- Job: close the underside of a hollow cast beam on a spraying drone, beneath its two battery bus bars, and keep the cable lugs of one pole from turning onto the other.
- Datum: the beam's flat lower rim, midway between two threaded holes. x runs along the beam, y across it, z up into it.
- Rim to cover: y from -28 to +49, x to about 50 either side. The beam's hollow runs on past both ends of that stretch and stays open below, for the cables.
- Bars: 102 mm long, 17 wide, centred on y = -12 and +12, undersides at z = 40, tops at z = 43. Lug screws stand at x = ±14 and ±42 on each bar and enter from below. The lugs at x = ±42 point outward, and reach about 25 mm from their screws.
- Above the bars is the battery socket's face at z = 43, with M3 threads, 7 mm deep, at x = ±28, y = 0.
- Up to 55 V between the bars, with hundreds of amperes behind it.
- Outdoors, with vibration and spray from below. It comes off for service.
- 10,000 a year.

A loose lug could short two packs, so the cover has to insulate and must not feed a fire. I mould it in flame-retardant PC-ABS.

The plate is 106 x 77 mm and 2 mm thick, and laps the beam's rim along both long sides. Its ends are free, so it wards off spray from straight below but does not seal. Two upright walls, 2.2 mm thick and 40 mm long, stand on y = 0. They rise to z = 42, which is 2 mm past the undersides of the bars, so a lug that turns against them meets plastic before it reaches the other bar.

The walls are too short for the outer lugs, though. They end at x = ±48, and those lugs reach to about ±67, so 19 mm of each lies unguarded. If two of them loosen and turn by 30 degrees, each barrel's end comes 12.5 mm across, and the poles are only 24 mm apart: they meet. There is also a gap between the two walls, from x = -8 to +8. A lug of the same length on an inner screw, if it points into that gap at 40 degrees to its bar, comes 16 mm across, and the other bar is only 15.5 mm away. Longer walls would stand in the way of cables that cross beyond them. I therefore ask the cables' designer for a heat-shrink sleeve on every lug, from the cable's insulation over the barrel to 10 mm from the middle of its screw. What stays bare then cannot span the 15.5 mm from there to the other bar, and two lugs that turn toward each other keep 4 mm between their bare ends. Until every lug has its sleeve, the cover must not go into use.

The only threads are in the 7 mm gap between the bars. A hollow post therefore grows out of the middle of each wall: 11.4 mm across below the bars, 6.4 mm where it passes between them. The screw's seat is deep inside, at z = 37.5. An M3 x 10 then reaches 4.5 mm into its thread, and the post insulates it all the way. Inside corners have a 1 mm radius, but for those at the screw's seat and round the post's thin neck, which are sharp.

The part in build123d (millimetres):

```python
"""Bus cover."""

import math
from collections import defaultdict
from functools import cache
from build123d import *

CLEAR = {3: 3.4, 4: 4.5, 5: 5.5, 6: 6.6, 8: 8.4}
DRAFT = 1
THIN_ROUND = 1
BAY_END = 190
BUS_Y = (206, 230)
BUS_Z = 40
BUS_THICK = 3
BUS_COVER_HALF = 53
BUS_COVER_SCREW_X = 28
BUS_COVER_SEAT = 37.5
ARM_ROOT = (140, 238)
ARM_SWEEP = 40
FLANGE_WIDE = 76
ADD = Mode.ADD
CUT = Mode.SUBTRACT
TOP = Plane.XY
UP = (0, 0, 1)
BOTH = (1, -1)


def sin(angle):
    return math.sin(math.radians(angle))


def cos(angle):
    return math.cos(math.radians(angle))


def tan(angle):
    return math.tan(math.radians(angle))


def span(x0, x1, y0, y1, r=0):
    """The corners of a rectangle. A corner is (x, y) or (x, y, radius)."""
    return [(x0, y0, r), (x1, y0, r), (x1, y1, r), (x0, y1, r)]


def rect(width, height, r=0, x=0, y=0):
    return span(x - width / 2, x + width / 2, y - height / 2, y + height / 2, r)


def inset(corners, by):
    """The same outline with every side moved inward."""
    points = [Vector(p[0], p[1]) for p in corners]
    turn = math.copysign(1, sum(a.cross(b).Z for a, b in zip(points, points[1:] + points[:1])))
    moved = []
    for k, corner in enumerate(corners):
        a, b = (points[k] - points[k - 1]).normalized(), (points[(k + 1) % len(points)] - points[k]).normalized()
        p = points[k] + Vector(-a.Y - b.Y, a.X + b.X) * (turn * by / (1 + a.dot(b)))
        r = corner[2] if len(corner) > 2 else 0
        moved.append((p.X, p.Y, max(r - by * math.copysign(1, turn * a.cross(b).Z), 0.3) if r else 0))
    return moved


def outline(corners, on=TOP):
    """A sketch of straight sides and rounded corners."""
    with BuildSketch(on) as sketch:
        Polygon(*[p[:2] for p in corners], align=None)
        for radius in sorted({p[2] for p in corners if len(p) > 2 and p[2]}):
            spots = [p[:2] for p in corners if p[2:] == (radius,)]
            fillet([v for v in sketch.vertices() if min(math.dist(s, (v.X, v.Y)) for s in spots) < 0.001], radius)
    return sketch.sketch


def pad(corners, start, end, draft=0, on=TOP, mode=ADD):
    """Extrudes an outline between two heights over a plane; with draft it narrows toward the end."""
    if not draft:
        return extrude(outline(corners, on.offset(start)), end - start, dir=on.z_dir, mode=mode)
    narrow = inset(corners, abs(end - start) * tan(draft))
    return loft([outline(corners, on.offset(start)), outline(narrow, on.offset(end))], ruled=True, mode=mode)


def turned(profile, at=(0, 0, 0), way=UP, mode=ADD):
    """Revolves a profile of (radius, height) about an axis."""
    across = Plane(at, z_dir=way)
    return revolve(outline(profile, Plane(at, across.x_dir, -across.y_dir)), Axis(at, way), mode=mode)


def peg(at, way, d, length, draft=0, mode=ADD):
    """A round boss, pin or cored hole."""
    return turned([(0, 0), (d / 2, 0), (d / 2 - length * tan(draft), length), (0, length)], at, way, mode)


def flanks(part):
    """Each edge between two faces, with their normals."""
    sides = defaultdict(list)
    for face in part.faces():
        for edge in face.edges():
            sides[edge].append(face)
    return [(e, *(face.normal_at(e @ 0.5) for face in f)) for e, f in sides.items() if len(f) == 2]


def inside_corners(part, where=lambda middle: True):
    """The hollow edges at which two walls meet."""
    return [e for e, a, b in flanks(part) if a.get_angle(b) > 50 and where(e @ 0.5) and part.is_inside(e @ 0.5 + (a - b) * 0.02)]


def root_xy(inward, across):
    """A point of the beam's plan, measured inward from and across its slanting end face, whose middle is ARM_ROOT."""
    return (ARM_ROOT[0] - inward * cos(ARM_SWEEP) - across * sin(ARM_SWEEP), ARM_ROOT[1] - inward * sin(ARM_SWEEP) + across * cos(ARM_SWEEP))


FRAME_END = root_xy(0, FLANGE_WIDE / 2)[1]
BUS_COVER_SCREWS = [(s * BUS_COVER_SCREW_X, sum(BUS_Y) / 2) for s in BOTH]


@cache
def make_bus_cover():
    """It shuts the beam beneath the bus bars, and its two walls stand between the plus and the minus lugs.
    The brief's datum lies at x = 0, y = 218, z = 0 here."""
    with BuildPart() as cover:
        pad(span(-BUS_COVER_HALF, BUS_COVER_HALF, BAY_END, FRAME_END, 4), 0, -2, 3)
        for x, y in BUS_COVER_SCREWS:
            pad(rect(40, 2.2, 0.8, x, y), 0, BUS_Z + 2, DRAFT / 2)
            peg((x, y, 0), UP, 11.4, BUS_Z - 0.5, DRAFT)
            peg((x, y, BUS_Z - 0.5), UP, 6.4, BUS_THICK + 0.5, DRAFT)
            peg((x, y, -2), UP, 7.8, BUS_COVER_SEAT + 2, DRAFT, CUT)
            peg((x, y, BUS_COVER_SEAT), UP, CLEAR[3], 10, mode=CUT)
        fillet(inside_corners(cover.part, lambda p: p.Z < BUS_COVER_SEAT - 1), THIN_ROUND)
    return cover.part


result = make_bus_cover()
```
